Cover the solder joints on the side of a small motor and anchor its cable there. Heights are from the motor's side; lengths run forward from its rear face; widths are about the centreline.

A circuit board's tab, 9 wide and 4 high, stands at 5.4 to 6.2. The cable is 6.5 across, runs forward with its axis 4.1 high, and carries a soft grommet. The grommet's neck is 8 wide, from 14.4 to 16. Behind it, from 12.4 to 14.4, is an anchor 8 high, 17 wide at a height of 4.1 and sloping in from there to 6.5 at its top; in front, a collar 9.6 wide. The cover must take a 60 N forward pull from the anchor.

Two M2.5 threads, 17 apart at 6.5, accept 2.8 of screw. Stay within 12 of the motor's side. The grommet is already on the cable when this part is fitted. Needed: 1,500 a year, and more for other motors from the same tool.

Since the cable arrives with its grommet on, the cover must drop over it from above. It is therefore a shell open underneath, with an 8 mm arched slot in its front wall. Such a shape leaves a simple mould without slides, and glass-filled PA6 makes it stiff enough for the pull.

The front wall is 1.4 mm thick and fits between collar and anchor, with 0.2 mm to spare. Behind it a bay 4.2 long and 21.2 wide takes the anchor. A narrower room, 9.8 wide, houses the board's tab and leaves space for the screws at either side.

The cover is 16 long, 24 wide and 9.5 high, with a roof that slopes down to 3.5 at the sides. The screw heads sit in round recesses over 2.2 mm of plastic, so M2.5 × 5 screws enter the motor by the allowed 2.8 mm.

CAD program (build123d, mm):

```python
"""Cable outlet.

z = 0 is the motor's side; x runs backward from the front wall's outer face, so the motor's rear face is at x = 16.
"""

from build123d import *

CLEAR = {2: 2.2, 2.5: 2.9, 3: 3.4, 4: 4.5}
HEAD_BORE = {2.5: 5, 3: 6, 4: 8}
EDGE = 0.3                                  # corner radius of the board's room
MOULD_DRAFT = 1
OUTLET_L, OUTLET_W, OUTLET_H, OUTLET_EAVE, OUTLET_RIDGE = 16, 24, 9.5, 3.5, 8
OUTLET_HIP, OUTLET_TAIL, OUTLET_WALL = 4, 14, 1.4
OUTLET_ROOM, OUTLET_FLOOR = 9.8, 2.2
OUTLET_SCREW_X, OUTLET_SCREW_SPAN = 9.5, 17
CABLE_H = 4.1
NECK_D = 8


def pair(span, middle=0):
    return [middle - span / 2, middle + span / 2]


def arch(d, flare):
    """The grommet's section: round over the cable, square down to the motor's side; flare is the draft of each flank."""
    with BuildSketch() as section:
        with BuildLine():
            Polyline((-d / 2, CABLE_H), (-d / 2 - flare, 0), (d / 2 + flare, 0), (d / 2, CABLE_H))
            ThreePointArc((d / 2, CABLE_H), (0, CABLE_H + d / 2), (-d / 2, CABLE_H))
        make_face()
    return section.sketch


def outlet_roof(drop):
    """All that lies under the outlet's gabled and hipped top, lowered by drop."""
    eave, ridge = OUTLET_EAVE - drop, OUTLET_H - drop
    with BuildPart() as roof:
        with BuildSketch(Plane.YZ):
            Polygon((-OUTLET_W / 2, 0), (OUTLET_W / 2, 0), (OUTLET_W / 2, eave), (OUTLET_RIDGE / 2, ridge),
                    (-OUTLET_RIDGE / 2, ridge), (-OUTLET_W / 2, eave), align=None)
        extrude(amount=OUTLET_L)
        split(bisect_by=Plane((OUTLET_L - OUTLET_HIP, 0, ridge), z_dir=(1, 0, 1)), keep=Keep.BOTTOM)
    return roof.part


def outlet_hull():
    hip = OUTLET_L - OUTLET_HIP
    screws = [(OUTLET_SCREW_X, y) for y in pair(OUTLET_SCREW_SPAN)]
    with BuildPart() as hull:
        with BuildSketch() as plan:
            Polygon((0, -OUTLET_W / 2), (hip, -OUTLET_W / 2), (OUTLET_L, -OUTLET_TAIL / 2), (OUTLET_L, OUTLET_TAIL / 2),
                    (hip, OUTLET_W / 2), (0, OUTLET_W / 2), align=None)
            fillet(plan.vertices(), 0.6)
        extrude(amount=OUTLET_H + 1, taper=MOULD_DRAFT)
        add(outlet_roof(0), mode=Mode.INTERSECT)
        with BuildSketch(Plane.XY.offset(OUTLET_FLOOR)):
            with Locations(screws):
                Circle(HEAD_BORE[2.5] / 2)
        extrude(amount=OUTLET_H, taper=-MOULD_DRAFT, mode=Mode.SUBTRACT)
        with Locations(screws):
            Hole(CLEAR[2.5] / 2)
    return hull.part


bay = OUTLET_SCREW_X - HEAD_BORE[2.5] / 2 - 2 * OUTLET_WALL
with BuildPart() as rooms:              # for the solder joints and the grommet's anchor
    with BuildSketch():
        with Locations((OUTLET_L - OUTLET_WALL, 0)):
            RectangleRounded(OUTLET_L - 3 * OUTLET_WALL, OUTLET_ROOM, EDGE, align=(Align.MAX, Align.CENTER))
            RectangleRounded(1.8, OUTLET_TAIL - 0.6, EDGE, align=(Align.MAX, Align.CENTER))
    extrude(amount=OUTLET_H, taper=MOULD_DRAFT)
    with BuildSketch():
        with Locations((OUTLET_WALL, 0)):
            RectangleRounded(bay, OUTLET_W - 2 * OUTLET_WALL, 0.6, align=(Align.MIN, Align.CENTER))
    extrude(amount=OUTLET_H, taper=MOULD_DRAFT)
    add(outlet_roof(OUTLET_WALL - 0.1), mode=Mode.INTERSECT)
with BuildPart() as outlet:
    add(outlet_hull())
    add(rooms.part, mode=Mode.SUBTRACT)
    extrude(Plane.YZ * arch(NECK_D, 0.1), 2 * OUTLET_WALL, dir=(1, 0, 0), mode=Mode.SUBTRACT)

result = outlet.part
```
